The left side of a belt conveyor, which also carries its gearmotor. 1,000 a year. Datum: drive roller's axis, y towards the outlet; z from the rail's underside; mm.

- Drive roller at z = 28.5: bearing 24 x 5 inside; outside, a gearmotor with a 21 pilot and M3 screws on a 32 square.
- Tail axle at y = -827, z = 28.5: 10 mm, entering 11.5 from inside, adjustable ±5 by an M4 screw from the end.
- Belt bed, inside: M4 nuts at y = -755, -520, -285, -50, z = 31.
- Cross bars, inside: M4 threads at y = -816, -104, z = 50.
- Legs, below: M6 at y = -283 ±11 and -75 ±11.
- Stop's block, on top at z = 60: M4 at y = -2 and 22, 9 from the inner face.
- Button screw M4 x 8, on top at z = 60: y = -800, 7.5 from the inner face.
- Nothing above z = 60.
- The tail hangs free. 100 N on its end may bend the rail 0.5 at most.

Most neighbours meet flat faces, so the rail is a length of 6061 bar, 15 x 60 x 875 mm, sawn and then machined at the seats, holes and edges.

The height is given by the stop's block on top, and it also stiffens the overhang, 562 mm from the middle of the nearest leg to the free end. The rail also bends between the legs, 208 mm apart, which are taken as plain supports. With 15 x 60³ / 12 = 270,000 mm⁴, 100 N bend it 100 x 562² x (562 + 208) / (3 x 70,000 x 270,000) = 0.43 mm, within the 0.5 allowed.

The thickness takes the drive roller's bearing from inside, 5.2 mm deep, and the gearmotor's pilot from outside on the same axis. The tail axle's slot is 11.7 mm deep, so 3.3 mm of wall closes it outside. The tension screw passes through the end face into this slot.

Screws for bed and cross bars are countersunk from outside and leave the side smooth. Open edges are broken by 0.5 mm with a cutter, since the rail is too long to tumble. This includes the four short edges across the ends, which could cut a hand if they were left sharp.

The model, in CadQuery:

```python
"""Left rail. The drive roller's axis, the brief's datum, lies at y = 185 here; x = 0 is the rail's middle plane, with the inside at +x."""

import cadquery as cq

PITCH = {3: 0.5, 4: 0.7, 6: 1}
TAP_DRILL = {3: 2.5, 4: 3.3, 6: 5}
CLEARANCE = {4: 4.5}
END_FLOAT = 0.2  # so that no pair of bearings is pinched lengthwise
LEAD_IN = 0.5
EDGE_BREAK = 0.5  # on the cut edges of pieces that are too large to tumble


def grid(xs, ys):
    return [(x, y) for x in xs for y in ys]


def pair(half, middle=0):
    return middle - half, middle + half


B6800 = (10, 19, 5)
B6802 = (15, 24, 5)
RAIL_T = 15
RAIL_H = 60
RAIL_GAP = 170
RAIL_ENDS = (-660, 215)
ROLLER_Z = 28.5
DRIVE_Y = 185
TAIL_Y = -642
AXLE_HALF = 96.5
TAKE_UP = 5
CROSS_YS = (-631, 81)
LANE_BAR = 14
CROSS_BAR = (12, 8)
BAR_Z = RAIL_H - LANE_BAR
LEG_YS = (-98, 110)
RAIL_TOP_Y = -615
BED_YS, BED_Z = (-570, -335, -100, 135), 31
BLOCK_SIZE, BLOCK_Y = (25, 40, 6), 195
ROLLER_WAY = 21
RAIL_X = (RAIL_GAP + RAIL_T) / 2
BLOCK_X = RAIL_GAP / 2 + RAIL_T - BLOCK_SIZE[0] / 2

# The rail's faces, each with its normal pointing out of the material
outside = cq.Workplane("ZY", origin=(-RAIL_T / 2, 0, 0))  # spots are (z, y)
inside = cq.Workplane("YZ", origin=(RAIL_T / 2, 0, 0))  # spots are (y, z)
bottom = cq.Workplane("YX")  # spots are (y, x)
top = cq.Workplane("XY", origin=(0, 0, RAIL_H))  # spots are (x, y)
tail = cq.Workplane("XZ", origin=(0, RAIL_ENDS[0], 0))  # spots are (x, z)


def tapped(body, face, m, spots, depth):
    """Cuts blind tapped holes, each with its drill's run-on and point."""
    r, core = m / 2, TAP_DRILL[m]
    deep = depth + 3 * PITCH[m]
    tool = (
        cq.Workplane("XZ")
        .polyline([(0, 0), (r, 0), (r, -depth), (core / 2, -depth), (core / 2, -deep), (0, -deep - 0.3 * core)])
        .close()
        .revolve(360, (0, 0, 0), (0, 1, 0))
        .val()
    )
    return body.copyWorkplane(face).pushPoints(spots).cutEach(lambda loc: tool.moved(loc), True)


SLOT_WIDTH, SLOT_DEPTH = B6800[0] + 0.1, AXLE_HALF - RAIL_GAP / 2 + 0.2

rail = (
    cq.Workplane("XY", origin=(0, sum(RAIL_ENDS) / 2, 0))
    .box(RAIL_T, RAIL_ENDS[1] - RAIL_ENDS[0], RAIL_H, centered=(True, True, False))
    .edges()
    .chamfer(EDGE_BREAK)
)

# drive roller
rail = (
    rail.copyWorkplane(outside)
    .pushPoints([(ROLLER_Z, DRIVE_Y)])
    .cskHole(ROLLER_WAY, ROLLER_WAY + 2 * LEAD_IN, 90)
)
rail = (
    rail.copyWorkplane(inside)
    .pushPoints([(DRIVE_Y, ROLLER_Z)])
    .cskHole(B6802[1], B6802[1] + 2 * LEAD_IN, 90, B6802[2] + END_FLOAT)  # 24 H7, so that the rail slides off for a change of belt
)

# take-up slot and its screw
rail = (
    rail.copyWorkplane(inside)
    .pushPoints([(TAIL_Y, ROLLER_Z)])
    .slot2D(2 * TAKE_UP + SLOT_WIDTH, SLOT_WIDTH)
    .cutBlind(-SLOT_DEPTH)
)
rail = (
    rail.copyWorkplane(tail)
    .pushPoints([(1, ROLLER_Z)])
    .hole(CLEARANCE[4], TAIL_Y - TAKE_UP - RAIL_ENDS[0] - 3)
)

# bed and cross bars
rail = (
    rail.copyWorkplane(outside)
    .pushPoints(grid([BED_Z], BED_YS) + grid([BAR_Z + CROSS_BAR[1] / 2], CROSS_YS))
    .cskHole(CLEARANCE[4], 2.24 * 4, 90)
)

# legs, top, block and gearmotor
rail = tapped(rail, bottom, 6, [(y, 0) for leg_y in LEG_YS for y in pair(11, leg_y)], 11)
rail = tapped(rail, top, 4, [(0, RAIL_TOP_Y)], 10)
rail = tapped(rail, top, 4, grid([RAIL_X - BLOCK_X - 6.5], pair(12, BLOCK_Y)), 8)
rail = tapped(rail, outside, 3, grid(pair(16, ROLLER_Z), pair(16, DRIVE_Y)), 9.5)

result = rail
```
